This plate is the top of a small cross slide and carries the swivel of an overhanging arm. Datum: swivel axis; z = 0 on the rail blocks; x forward.

- Below: four blocks centred at (±38, ±30), each with four M3 threads, 3.6 mm deep, on 20 (x) by 15 (y).
- Above: a crossed roller bearing, 95 mm outside, eight M4 on an 83 mm circle from 22.5 degrees. Inside 63 mm its inner ring turns. A 12 mm shaft passes down the axis.
- Damper below: M3 at (0, ±28).
- Home switch below, inductive, 26 (x) by 10 (y): with the slide at the +y end of its travel it lies centred at (-5, 53), 2 mm under the plate, and must find metal there.
- Screw nut's bracket above: M3 at (-51, 45.5) and (-51, 54.5).
- Two stop blocks above: M4 at (±53.5, -9) and (±53.5, -30).
- Latch plate against the edge at y = -51.5: M4 at x = ±11 and ±38, z = 4.
- Moment 70 N m, or 260 N m if someone leans on the arm.
- Indoors; five a year.

Nearly every hole is set by a neighbour; what's left to choose is the plate itself. I mill it from 6061, 116 by 113.5 mm and 8 mm thick, and anodise it. That thickness puts the latch plate's threads, at z = 4, in the middle of the edge.

Some of the block screws lie under the bearing, so their heads must disappear. Counterbores 5 mm deep leave 3 mm under each head, and an M3 head then sits 2 mm below the surface. A 6 mm screw reaches 3 mm into the block's 3.6 mm of thread.

A recess 63 mm across and 1 mm deep lets the inner ring turn clear, and a 20 mm hole passes the shaft. The worst bearing screw carries 4 x 260 / (8 x 0.083) = 1.6 kN, so the M4 threads run through the full plate.

Milling takes two set-ups; the four edge threads, 9.5 mm deep, are drilled across afterwards.

CAD program (CadQuery, mm):

```python
"""Y plate."""

import cadquery as cq

SIDES = (-1, 1)
PITCH = {4: 0.7}
CLEAR = {3: 3.4}
STAGE_T = 8
RAIL_SIZES = {12: dict(along=15, across=20)}
Y_RAIL_X = 38
Y_BLOCKS = (-30, 30)
Y_PLATE_HALF = 58
Y_PLATE_Y = (-51.5, 62)
BLOCK_SINK = 5  # the heads of the blocks' screws lie 2 below the bearing's seat
NUT_OUT = 14
NUT_HOLE = 21
NUT_BRACKET_T = 18
SLEW_OUTER = 83
SLEW_PITCH = 66
DAMPER_EARS = 28
SWING_STOP_X = 53.5
SWING_STOP_SCREWS = (-9, -30)
INDEX_SCREWS = (-38, -11, 11, 38)


def grid(x, y, at=(0, 0)):
    return [(at[0] + i * x / 2, at[1] + j * y / 2) for i in SIDES for j in SIDES]


Y_BLOCK_HOLES = [
    p
    for y in Y_BLOCKS
    for s in SIDES
    for p in grid(RAIL_SIZES[12]["across"], RAIL_SIZES[12]["along"], (s * Y_RAIL_X, y))
]
NUT_BRACKET_FEET = [
    (-Y_PLATE_HALF - NUT_OUT + NUT_HOLE, Y_PLATE_Y[1] - 3 - NUT_BRACKET_T / 2 - s * 4.5)
    for s in SIDES
]


def make_y_plate():
    y0, y1 = Y_PLATE_Y
    plate = (
        cq.Workplane("XY")
        .center(0, (y0 + y1) / 2)
        .rect(2 * Y_PLATE_HALF, y1 - y0)
        .extrude(STAGE_T)
        .edges("|Z")
        .fillet(3)
    )
    plate = (
        plate.copyWorkplane(cq.Workplane("XY", origin=(0, 0, STAGE_T)))
        .circle((SLEW_PITCH - 3) / 2)
        .cutBlind(-1)  # the bearing's inner ring turns clear
        .pushPoints([(0, 0)])
        .hole(20)
        .pushPoints(Y_BLOCK_HOLES)
        .cboreHole(CLEAR[3], 6.5, BLOCK_SINK)
        .polarArray(SLEW_OUTER / 2, 22.5, 360, 8)
        .hole(4)
        .pushPoints(NUT_BRACKET_FEET + [(0, s * DAMPER_EARS) for s in SIDES])
        .hole(3)
        .pushPoints([(s * SWING_STOP_X, y) for s in SIDES for y in SWING_STOP_SCREWS])
        .hole(4)
    )
    # A thread, and the tap drill's hole three pitches deeper.
    index_screws = [(x, 0) for x in INDEX_SCREWS]
    return (
        plate.copyWorkplane(cq.Workplane("XZ", origin=(0, y0, STAGE_T / 2)))
        .pushPoints(index_screws)
        .hole(4, 9.5)
        .pushPoints(index_screws)
        .hole(round(4 - PITCH[4], 1), 9.5 + 3 * PITCH[4])
    )


result = make_y_plate()
```
